This is the floor and running frame of a battery toy locomotive. In mm: x from the centreline, plus to the right as seen from the nose, y back from the nose, z up from the table.
1. Gearmotor: case 18.8 wide, 22.4 high; shaft at y 112, z 22.8; motor 20.4 high, its can ending 51 and its boss 53.8 from the shaft. Two M3 x 30 cross bolts, 20.5 from the shaft, 17.5 apart. Cell holders start at z 48.
2. Free front axle: 3 mm rod, y 30, z 22.8.
3. Wheels: 32 across, x 17.2 to 27; rear hubs 10 across, reaching in to x 10.4.
4. Track: rails to z 12.8 at x 13.2 to 16; sleepers between them to z 9.6; crests of R250.
5. Body: 64 x 142, seated at z 40.6; 2.5 mm screws at x ±25.4, y 8.6, and x ±26.4, y 60, 80, 91.1, 135.8. The motor's leads enter it through an opening 5 x 8 at x 26.9, y 69.
6. Drawbar: 12 x 5, underside z 23.2, on a 3 x 20 pin at y 132; swings 26 degrees each way; 90 N.
7. Press: 150 N over either axle; the motor's shaft is plastic.
8. 100 a year, indoors.

The gearmotor decides the frame. Laid level, its lower nut would hang below the rail tops, so I tilt it 14 degrees. The nut then clears the rails by 3.3 mm, and an R250 crest takes 2.5 of that. The case's tail hangs to z 10.5, 0.9 mm over the sleepers. The cell holders limit the tilt: the motor's can now reaches up to z 45, and at 18 degrees it would strike them.

At 100 a year I print it in PLA, deck down, so that arches and cheeks grow upward. Two cheeks 19 mm apart clamp the case. A cradle stops it with its holes in line, and cages hold both lock nuts, so only a screwdriver is needed, through a hole and a notch in the right flank. The upper bolt goes in before the body's screw at x 26.4, y 91.1, and comes out after it, because that screw's head bars the hole.

The plastic shaft can't carry 150 N. A saddle stands 0.2 mm over each rear hub and takes the press instead. The front rod runs in a 3.3 mm bore, 25 mm long. In the tail, a block with a fan-shaped slot stops the drawbar at 26 degrees and holds its pin above and below. The deck is open over the wheels and the motor.

The model, in FreeCAD:

```python
"""Chassis."""

import math
import FreeCAD as App
import Part
from FreeCAD import Vector

SIDES = (-1, 1)
UP, DOWN, AFT, FORE = Vector(0, 0, 1), Vector(0, 0, -1), Vector(0, 1, 0), Vector(0, -1, 0)
PLAY = 0.2  # between printed faces that are pushed together
GRIP = 0.05  # interference of a light push fit
LEAD_IN = 0.4
HALF, LENGTH = 32, 142
SKIRT_Z = 20
DECK_Z = 40.6
CREASE_X, SWEEP, TAIL_R = 25.8, 12, 3  # the flat nose ends in a crease and sweeps into the flank
WALL, PLATE, THIN = 2.4, 2, 1.6  # walls; deck and floors; ribs and pockets
INNER_X, INNER_Y = HALF - WALL, LENGTH - WALL
UNDER_Z = DECK_Z - PLATE
LARGE_CLEAR = 2.9
STRIP_Z = 6.8
FRONT_Y, REAR_Y, ARCH_R = 30, 112, 16.6
WELL_X, WELL_L = (16, 28.4), 18  # the deck is open over each wheel, which leaves it 1.8 of room
WHEEL_D = 32
AXLE_Z = STRIP_Z + WHEEL_D / 2
AXLE_BORE = 3.3
HUB_D = 10
BOX_W, BOX_H, BOX_L, BOX_R = 18.8, 22.4, 25.6, 6  # BOX_L: from the shaft to the motor's face
BOLT_REACH = 20.5
BOLT_PITCH = 17.5
BOLT_CLEAR = 3.4
MOTOR_TAG = (9.2, 49.5, 3)  # tips of the solder tags: across, from the shaft, above and below the axis
MOTOR_TILT = 14  # lifts the lower bolt, its nut and the cheeks 3.3 above the rails, of which a crest of R250 takes 2.5
MOTOR_AT = App.Placement(Vector(0, REAR_Y, AXLE_Z), App.Rotation(Vector(1, 0, 0), -MOTOR_TILT))
MOTOR_TAGS = [MOTOR_AT.multVec(Vector(MOTOR_TAG[0], -MOTOR_TAG[1], s * MOTOR_TAG[2])) for s in SIDES]
BOLTS = [MOTOR_AT.multVec(Vector(0, -BOLT_REACH, s * BOLT_PITCH / 2)) for s in SIDES]
FRAME_X = (BOX_W / 2 + 0.1, 12.5)  # inner and outer face of the two frames
FRAME_Z, LUG_R, CHEEK_R, CHEEK_Y, CHEEK_LEAD = 36.6, 4, 3, (76, 98.4), (0.8, 2)
CRADLE_Z, SADDLE_X, SADDLE_L, SADDLE_Z = 28.6, 15.6, 14.8, 25  # the gearbox's seat, and the half bearings over the wheels' hubs
NUT_AF, NUT_H, ACCESS_D = 5.5, (2.4, 4), 6.2  # lock nut: heights of its hexagon and its collar
GUIDE_X, GUIDE_L, GUIDE_HOLE = (15, 20), 10, 2  # takes the motor leads' pull off the tags
BAY_Y = (54, 92)
BUFFER_X, BUFFER_Z, BUFFER, BUFFER_OUT, BUFFER_R = 20.5, 28.6, 8.4, 3.8, 1
SMILE_X, SMILE_Z, SMILE_OUT = 14, (37.4, 34.8, 25), 1  # tips, upper arc, lower arc
STEP_L, STEP_Z, STEP_H, STEP_OUT = 13, (27, 33), 2.4, 0.7
FRONT_SCREWS = [(s * x, y) for s in SIDES for x, y in ((25.4, 8.6), (26.4, 60), (26.4, 80))]
REAR_SCREWS = [(s * 26.4, y) for s in SIDES for y in (91.1, 135.8)]
BAR_W = 12
BAR_Z = SKIRT_Z + 3.2
BAR_SWING = 26
PIVOT_Y = 132
PIVOT = (3, 20)
PIVOT_SEAT = 3.1
KNOCK_OUT = 2
DRAFT_W, DRAFT_Y = 29, 129  # the block in the tail that holds the drawbar
PEG_Y = 155
FENCE_X = 22.6
FENCE_T = 1.6
CHANNEL_X = (FENCE_X + FENCE_T + INNER_X) / 2
FEED_Y, FEED = 69, (5, 8)  # the motor leads' way up


def slab(x, y, z):
    """A block between two places on each axis."""
    return Part.makeBox(abs(x[1] - x[0]), abs(y[1] - y[0]), abs(z[1] - z[0]), Vector(min(x), min(y), min(z)))


def about(middle, size):
    return middle - size / 2, middle + size / 2


def peg(d, at, way, length):
    """A cylinder from a point along a direction."""
    return Part.makeCylinder(d / 2, length, Vector(*at), Vector(*way))


def bore(d, at, way, depth, lead_in=LEAD_IN):
    """A hole with a chamfered mouth."""
    mouth = Part.makeCone(d / 2 + lead_in, d / 2, lead_in, Vector(*at), Vector(*way))
    return peg(d, at, way, depth).fuse(mouth)


def outline(plane, points, r=0, corners=None):
    """A polygon on a plane, with all or some corners rounded."""
    path = []
    for i, point in enumerate(points):
        at = Vector(point[0], point[1], 0)
        if r and point in (corners or points):
            before, after = points[i - 1], points[(i + 1) % len(points)]
            back = (Vector(before[0], before[1], 0) - at).normalize()
            ahead = (Vector(after[0], after[1], 0) - at).normalize()
            middle = (back + ahead).normalize()
            half = back.getAngle(ahead) / 2
            reach = r / math.tan(half)
            path.append((at + back * reach, at + middle * (r / math.sin(half) - r), at + ahead * reach))
        else:
            path.append((at,))
    edges = []
    for i, stop in enumerate(path):
        edges.append(Part.LineSegment(path[i - 1][-1], stop[0]).toShape())
        if len(stop) == 3:
            edges.append(Part.Arc(*stop).toShape())
    return Part.Face(Part.Wire(edges)).transformed(plane.toMatrix())


def oblong(plane, u, v, r=0):
    return outline(plane, [(u[0], v[0]), (u[1], v[0]), (u[1], v[1]), (u[0], v[1])], r)


def plan(z, half=HALF, crease=CREASE_X, nose=0, sweep=SWEEP, tail=LENGTH, r=TAIL_R):
    """The body's outline at one height."""
    sweep_r = ((half - crease) ** 2 + sweep ** 2) / (2 * (half - crease))
    turn = math.asin(sweep / sweep_r) / 2
    bend_x, bend_y = half - sweep_r * (1 - math.cos(turn)), nose + sweep - sweep_r * math.sin(turn)
    inset = r * (1 - math.sqrt(0.5))
    right = [
        Vector(crease, nose, z),
        Vector(bend_x, bend_y, z),
        Vector(half, nose + sweep, z),
        Vector(half, tail - r, z),
        Vector(half - inset, tail - inset, z),
        Vector(half - r, tail, z),
    ]
    left = [Vector(-p.x, p.y, z) for p in right]
    edges = [
        Part.LineSegment(left[0], right[0]),
        Part.Arc(right[0], right[1], right[2]),
        Part.LineSegment(right[2], right[3]),
        Part.Arc(right[3], right[4], right[5]),
        Part.LineSegment(right[5], left[5]),
        Part.Arc(left[5], left[4], left[3]),
        Part.LineSegment(left[3], left[2]),
        Part.Arc(left[2], left[1], left[0]),
    ]
    return Part.Face(Part.Wire([e.toShape() for e in edges]))


def room(z, nose):
    """The outline inside the walls."""
    return plan(z, INNER_X, CREASE_X - 1, nose, SWEEP - WALL, INNER_Y, TAIL_R - WALL)


def across(y):
    """The plane with x and z as its axes; its normal points to the nose."""
    return App.Placement(Vector(0, y, 0), App.Rotation(Vector(1, 0, 0), 90))


def along(x):
    """The plane with y and z as its axes."""
    return App.Placement(Vector(x, 0, 0), App.Rotation(Vector(1, 1, 1), 120))


def gearbox_outline(x):
    """The gearbox seen along its shaft."""
    tail = [(BOX_H / 2, s * BOX_H / 2) for s in SIDES]
    return outline(along(x), [(-BOX_L, -BOX_H / 2), *tail, (-BOX_L, BOX_H / 2)], BOX_R, tail)


# Deck with a skirt all round
body = plan(SKIRT_Z).extrude(UP * (DECK_Z - SKIRT_Z))
body = body.cut(room(SKIRT_Z, WALL).extrude(UP * (UNDER_Z - SKIRT_Z)))

# Two frames: axle lug, relief for the track's crests, cheek for the gearbox
low, lug_z = BOLTS[0], AXLE_Z - LUG_R
feet = [(FRONT_Y - LUG_R - 1, lug_z), (FRONT_Y + LUG_R + 1, lug_z), (low.y - CHEEK_R - 1, low.z - CHEEK_R), (low.y + CHEEK_R + 1, low.z - CHEEK_R)]
frame = [(WALL, UNDER_Z), (WALL, FRAME_Z), (FRONT_Y - 3 * LUG_R, FRAME_Z), *feet[:2], (FRONT_Y + 3 * LUG_R, FRAME_Z), (CHEEK_Y[0], FRAME_Z), *feet[2:], (CHEEK_Y[1], FRAME_Z), (CHEEK_Y[1], UNDER_Z)]
for s in SIDES:
    body = body.fuse(outline(along(s * FRAME_X[0]), frame, CHEEK_R, feet).extrude(Vector(s * (FRAME_X[1] - FRAME_X[0]), 0, 0)))
body = body.fuse(slab((-FRAME_X[0], FRAME_X[0]), about(FRONT_Y, 2 * LUG_R), (lug_z + 1, UNDER_Z))).removeSplitter()
body = body.cut(slab((-FRAME_X[0], FRAME_X[0]), BAY_Y, (UNDER_Z, DECK_Z)))

# Cradle: the gearbox stops on its back and its rounded corner, with its holes in line with the cheeks'
body = body.fuse(slab((-FRAME_X[1], FRAME_X[1]), (BAY_Y[1], DRAFT_Y), (CRADLE_Z, UNDER_Z))).removeSplitter()
gearbox = gearbox_outline(-FRAME_X[0]).extrude(Vector(2 * FRAME_X[0], 0, 0))
body = body.cut(gearbox.transformed(MOTOR_AT.toMatrix()))

# Cages of the lock nuts on the left cheek: the lower is open downward, the upper through the deck
cage_x, cage_w, corner = -FRAME_X[1] - NUT_H[1] - PLAY, NUT_AF + 2 * THIN, NUT_AF / math.sqrt(3)
cage_z = (low.z - CHEEK_R, low.z + corner + THIN), (BOLTS[1].z - corner - THIN, DECK_Z)
gusset = [(cage_x - THIN, cage_z[0][1]), (-FRAME_X[1], cage_z[0][1]), (-FRAME_X[1], cage_z[0][1] + NUT_H[1] + PLAY + THIN)]
body = body.fuse(outline(across(low.y - cage_w / 2), gusset).extrude(AFT * cage_w))
for bolt, s, heights in zip(BOLTS, SIDES, cage_z):
    body = body.fuse(slab((cage_x - THIN, -FRAME_X[1]), about(bolt.y, cage_w), heights)).removeSplitter()
    mouth, half = heights[s > 0], (NUT_AF - GRIP) / 2
    flank = [(0, bolt.z - s * corner), (half, bolt.z - s * corner / 2), (half, mouth - s * LEAD_IN), (half + LEAD_IN, mouth)]
    pocket = [(bolt.y + y, z) for y, z in flank] + [(bolt.y - y, z) for y, z in flank[:0:-1]]
    body = body.cut(outline(along(cage_x), pocket).extrude(Vector(NUT_H[1] + PLAY, 0, 0)))

for s in SIDES:
    # Lead-in for the gearbox, and a saddle over the wheel's hub that takes a child's weight off the shaft
    foot = low.z - CHEEK_R
    lead_in = [(s * FRAME_X[0], foot), (s * (FRAME_X[0] + CHEEK_LEAD[0]), foot), (s * FRAME_X[0], foot + CHEEK_LEAD[1])]
    body = body.cut(outline(across(CHEEK_Y[0]), lead_in).extrude(AFT * (CHEEK_Y[1] - CHEEK_Y[0])))
    body = body.fuse(slab((s * FRAME_X[0], s * SADDLE_X), about(REAR_Y, SADDLE_L), (SADDLE_Z, UNDER_Z))).removeSplitter()
    body = body.cut(bore(HUB_D + 2 * PLAY, (s * SADDLE_X, REAR_Y, AXLE_Z), (-s, 0, 0), SADDLE_X - FRAME_X[0]))
    # Wheel arches
    for y in (FRONT_Y, REAR_Y):
        body = body.cut(peg(2 * ARCH_R, (s * WELL_X[0], y, AXLE_Z), (s, 0, 0), HALF))
        body = body.cut(slab([s * x for x in WELL_X], about(y, WELL_L), (UNDER_Z, DECK_Z)))
        body = body.cut(slab((s * (INNER_X - 1), s * HALF), about(y, 2 * ARCH_R), (SKIRT_Z, AXLE_Z)))
    # The axle's bore runs through from the left; the right side only needs its mouth
    body = body.cut(bore(AXLE_BORE, (s * FRAME_X[1], FRONT_Y, AXLE_Z), (-s, 0, 0), 2 * FRAME_X[1] if s < 0 else LEAD_IN))
    # Steps on the flank
    for z in STEP_Z:
        tread = [(s * HALF, z - STEP_H / 2), (s * (HALF + STEP_OUT), z - STEP_H / 2 + STEP_OUT), (s * (HALF + STEP_OUT), z + STEP_H / 2 - STEP_OUT), (s * HALF, z + STEP_H / 2)]
        body = body.fuse(outline(across(LENGTH / 2 - STEP_L / 2), tread).extrude(AFT * STEP_L))
    # Buffer
    body = body.fuse(oblong(across(0), about(s * BUFFER_X, BUFFER), about(BUFFER_Z, BUFFER), BUFFER_R).extrude(FORE * BUFFER_OUT))
body = body.removeSplitter()
body = body.makeFillet(BUFFER_R - 0.2, [e for e in body.Edges if e.CenterOfMass.y < 0.01 - BUFFER_OUT])

# Smile
tips = [Vector(s * SMILE_X, 0, SMILE_Z[0]) for s in SIDES]
smile = Part.Wire([Part.Arc(tips[0], Vector(0, 0, z), tips[1]).toShape() for z in SMILE_Z[1:]])
body = body.fuse(Part.Face(smile).extrude(FORE * SMILE_OUT)).removeSplitter()

# Gearbox bolts, with a way for the driver on the right
for bolt in BOLTS:
    body = body.cut(bore(BOLT_CLEAR, (FRAME_X[1], bolt.y, bolt.z), (-1, 0, 0), FRAME_X[1] - cage_x + THIN, 0.3))
    body = body.cut(peg(ACCESS_D, (HALF, bolt.y, bolt.z), (-1, 0, 0), HALF - FRAME_X[1]))

# Block in the tail with a fan-shaped slot, whose sides stop the drawbar; its pin drops in from the deck, and is pushed out from below
body = body.fuse(slab(about(0, DRAFT_W), (DRAFT_Y, INNER_Y), (SKIRT_Z, UNDER_Z))).removeSplitter()
fan = []
for angle in (-BAR_SWING, 0, BAR_SWING):
    bar = slab(about(0, BAR_W), (PIVOT_Y, PEG_Y), (BAR_Z, CRADLE_Z))
    fan.append(bar.rotated(Vector(0, PIVOT_Y, 0), UP, angle))
slot = peg(BAR_W + 2 * PLAY, (0, PIVOT_Y, BAR_Z), UP, CRADLE_Z - BAR_Z).multiFuse(fan).removeSplitter()
body = body.cut(slot)
body = body.cut(bore(PIVOT_SEAT, (0, PIVOT_Y, DECK_Z), DOWN, PIVOT[1]))
body = body.cut(peg(KNOCK_OUT, (0, PIVOT_Y, SKIRT_Z), UP, BAR_Z - SKIRT_Z))

# Guide of the motor leads
body = body.fuse(slab(GUIDE_X, about(MOTOR_TAGS[0].y, GUIDE_L), (MOTOR_TAGS[0].z - GUIDE_HOLE - 0.7, UNDER_Z))).removeSplitter()
for tag in MOTOR_TAGS:
    body = body.cut(peg(GUIDE_HOLE, (GUIDE_X[0], tag.y, tag.z), (1, 0, 0), GUIDE_X[1] - GUIDE_X[0]))
body = body.cut(slab(FRAME_X, about(MOTOR_TAGS[1].y, 2 * GUIDE_HOLE), (FRAME_Z, UNDER_Z)))

# Holes for the body's screws and the motor leads
for x, y in FRONT_SCREWS + REAR_SCREWS:
    body = body.cut(peg(LARGE_CLEAR, (x, y, UNDER_Z), UP, PLATE))
deck_under = App.Placement(Vector(0, 0, UNDER_Z), App.Rotation())
body = body.cut(oblong(deck_under, about(CHANNEL_X, FEED[0]), about(FEED_Y, FEED[1]), 2).extrude(UP * PLATE))

result = body.removeSplitter()
Part.show(result)
```
